The video antenna of a training drone needs a holder at the tail that gives way in a tumble instead of snapping the socket.

- Support: two upright aluminium standoffs, 21 mm between axes and 25 mm tall. Their top 6.5 mm is knurled, 6 mm across; below that they narrow to 4.6 mm.
- A roof plate goes on the standoffs afterwards. Another holder occupies their lowest 3.3 mm.
- Antenna: SMA bulkhead socket, 1/4-36 thread (6.35 mm), pointing up and backwards at 45°. Its body and lead need room on the inner side, with the lead running forwards.
- Load: antenna of about 15 g, under 1 N in a full-throttle climb, plus knocks.
- Fitted by hand, without screws.
- Rain, −10 to 40 °C.
- 2,000 a year. The maker has no 3D printers and can afford one simple dedicated tool for this piece.

TPU bends under a knock and springs back, and it can grip the standoffs by itself. Two collars with 5.6 mm bores stretch by 7% over the 6 mm knurls, so no screws are needed. They are 9 mm high, enough to cover the whole knurl, and the roof keeps them from climbing off.

Between the collars a body reaches 11.5 mm back and is cut off at 45°. This slope is the socket's seat, with a 6.5 mm hole square to it and a wall 2.5 mm thick. Beneath it the body is hollow and open to the front and below, for the socket and its lead.

Without printers, injection moulding is the way to make 2,000 a year. The mould parts at the underside and the outer walls have 1° of draft. Cavity and core meet in the slanted hole, so the mould needs no slide. How well the grip survives repeated tumbles is to be tested.

CAD program (CadQuery, mm):

```python
"""Video antenna mount. Two collars and a slanted seat for the video antenna's SMA socket.

The origin lies midway between the standoffs' axes, at the mount's underside, 16 mm above the standoffs' feet; x forwards, z up.
Of TAIL_POST only the second value, half the distance between the axes, is used here.
"""

import math
import cadquery as cq

TAIL_POST = (-91.5, 10.5)
DRAFT = 1  # moulded, since the shop prints no TPU
COLLAR_D, COLLAR_BORE = 8.3, 5.6  # stretched over the knurl
VIDEO_H = 9
VIDEO_L, VIDEO_TIP_HALF = 11.5, 6.5
VIDEO_RIDGE, VIDEO_FRONT = 3.5, 1.7
VIDEO_SLANT = 45
SMA_HOLE, SMA_WALL = 6.5, 2.5  # SMA bulkhead socket, 1/4-36
VIDEO_HOLLOW = [(0, 5.5), (-3, 5.5), (-5, 9.5), (-10, 5)]


def right(points):
    """The same points on the other side of the centre line, in reverse order."""
    return [(x, -y) for x, y in reversed(points)]


def pair(point):
    return [point, *right([point])]


SLANT = math.radians(VIDEO_SLANT)
SEAT_RUN = (VIDEO_L - VIDEO_RIDGE) / 2
SMA_SEAT = cq.Plane(
    origin=(-VIDEO_RIDGE - SEAT_RUN, 0, VIDEO_H - SEAT_RUN * math.tan(SLANT)),
    xDir=(0, 1, 0),
    normal=(-math.sin(SLANT), 0, math.cos(SLANT)),
)
COLLARS = pair((0, TAIL_POST[1]))


def on_collar(towards):
    """Where a line from that point touches the outside of the left collar."""
    back, aside = -towards[0], towards[1] - TAIL_POST[1]
    turn = math.asin(COLLAR_D / 2 / math.hypot(back, aside)) - math.atan2(aside, back)
    return -COLLAR_D / 2 * math.sin(turn), TAIL_POST[1] + COLLAR_D / 2 * math.cos(turn)


def make_video_hollow():
    """The room under the seat, for the socket's body and its lead."""
    wall = (
        cq.Workplane(SMA_SEAT)
        .workplane(offset=-SMA_WALL)
        .rect(4 * VIDEO_L, 2 * VIDEO_L)
        .extrude(VIDEO_H)
    )
    return (
        cq.Workplane("XY")
        .polyline(VIDEO_HOLLOW + right(VIDEO_HOLLOW))
        .close()
        .extrude(VIDEO_H, taper=DRAFT)
        .cut(wall)
    )


tip = (-VIDEO_L, VIDEO_TIP_HALF)
touch = on_collar(tip)
front = (-VIDEO_FRONT, TAIL_POST[1] - math.sqrt((COLLAR_D / 2) ** 2 - VIDEO_FRONT**2))

mount = (
    cq.Workplane("XY")
    .moveTo(*front)
    .threePointArc((COLLAR_D / 2, TAIL_POST[1]), touch)
    .lineTo(*tip)
    .lineTo(tip[0], -tip[1])
    .lineTo(touch[0], -touch[1])
    .threePointArc((COLLAR_D / 2, -TAIL_POST[1]), (front[0], -front[1]))
    .close()
    .extrude(VIDEO_H, taper=DRAFT)
)
mount = mount.cut(cq.Workplane(SMA_SEAT).rect(4 * VIDEO_L, 2 * VIDEO_L).extrude(VIDEO_H))
mount = mount.cut(make_video_hollow())
mount = mount.cut(cq.Workplane(SMA_SEAT).circle(SMA_HOLE / 2).extrude(-VIDEO_H))
mount = mount.cut(cq.Workplane("XY").pushPoints(COLLARS).circle(COLLAR_BORE / 2).extrude(VIDEO_H))

result = mount
```
